Design the floor of a vehicle's front cabinet. It closes the welded sheet shell and holds a 16 kg battery.

Origin: the middle of the cabinet's front face, at the frame's top; y is rearward. Inside faces of the shell: front y = 1.5, sides x = ±323.5, rear y = 423.5. The front corners are bent with a 1.5 mm inside radius.

The floor rests on frame tubes at y = 110 and 250. M5 screws from above hold it at x = ±270 on both, and the threads may be 1.5 mm out of place. The battery, 360 x 180, is centred at y = 150. Its strap takes M6 screws at x = ±204, with nothing reachable below.

Cables pass a 40 mm grommet at (-60, 31). A sounder faces down at (-115, 285), with screws 72 apart in x and a 48 mm opening. Indoor use, 100 a year.

Most of the battery's weight passes straight into the front tube below it, and its rear edge reaches the second, so thin sheet will do. I use DC01, 1.52 mm thick, laser-cut and folded once along each side. The 20 mm rims lie against the shell's walls and give the stitch welds a face to join.

The main sheet starts at y = 3, behind the shell's corner bends. Between the corners a tongue reaches forward to touch the front wall.

The mounting holes are 8.5 mm for M5 screws, 1.75 mm of play each way, so the cabinet drops onto a frame that is slightly out. They need thick washers. Pressed-in M6 nuts hold the strap, since no spanner reaches below.

The sounder speaks through sixteen 6 mm holes on a 10 mm grid, which keep larger objects out. The floor is powder coated after welding.

The part in CadQuery (millimetres):

```python
"""Cabinet floor."""

import cadquery as cq

SKIN = 1.52
CLEAR = {3: 3.4, 4: 4.5, 5: 5.5, 6: 6.6, 8: 9}  # clearance holes
CLINCH_HOLE = {4: 5.4, 5: 6.4, 6: 8.7}
WELD_ROOM = 3  # between two weldments, and on the diameter of the holes that join them
WIDTH = 650
HALF = WIDTH / 2
CABINET_L = 425
RIM = 22
CABINET_CROSS_Y = (110, 250)
FLOOR_SCREW_X = 270
FLOOR_RIM = 20
BATTERY_Y = 150
STRAP_SCREW_X = 204
GROMMET_HOLE = 40
FLOOR_GROMMET, SPEAKER_AT, SPEAKER_SCREW = (-60, 31), (-115, 285), 36
SIDES = (-1, 1)


def trough(width, z, radius):
    """A block from z up to the top of the rims, with its long bottom edges rounded."""
    return (
        cq.Workplane("XY", origin=(0, 2 * SKIN, z))
        .box(width, CABINET_L - 3 * SKIN, FLOOR_RIM - z, centered=(True, False, False))
        .edges("|Y and <Z")
        .fillet(radius)
    )


side = HALF - SKIN
tongue = cq.Workplane("XY", origin=(0, SKIN, 0)).box(
    2 * (side - 2 * RIM), SKIN, SKIN, centered=(True, False, False)
)
floor = (
    trough(2 * side, 0, 2 * SKIN)
    .cut(trough(2 * (side - SKIN), SKIN, SKIN))
    .union(tongue)
    .copyWorkplane(cq.Workplane("XY", origin=(0, 0, FLOOR_RIM)))
    .pushPoints([(s * FLOOR_SCREW_X, y) for s in SIDES for y in CABINET_CROSS_Y])
    .hole(CLEAR[5] + WELD_ROOM)
    .pushPoints([(s * STRAP_SCREW_X, BATTERY_Y) for s in SIDES])
    .hole(CLINCH_HOLE[6])
    .pushPoints([FLOOR_GROMMET])
    .hole(GROMMET_HOLE)
    .center(*SPEAKER_AT)
    .pushPoints([(s * SPEAKER_SCREW, 0) for s in SIDES])
    .hole(CLEAR[4])
    .rarray(10, 10, 4, 4)
    .hole(6)
)

result = floor
```
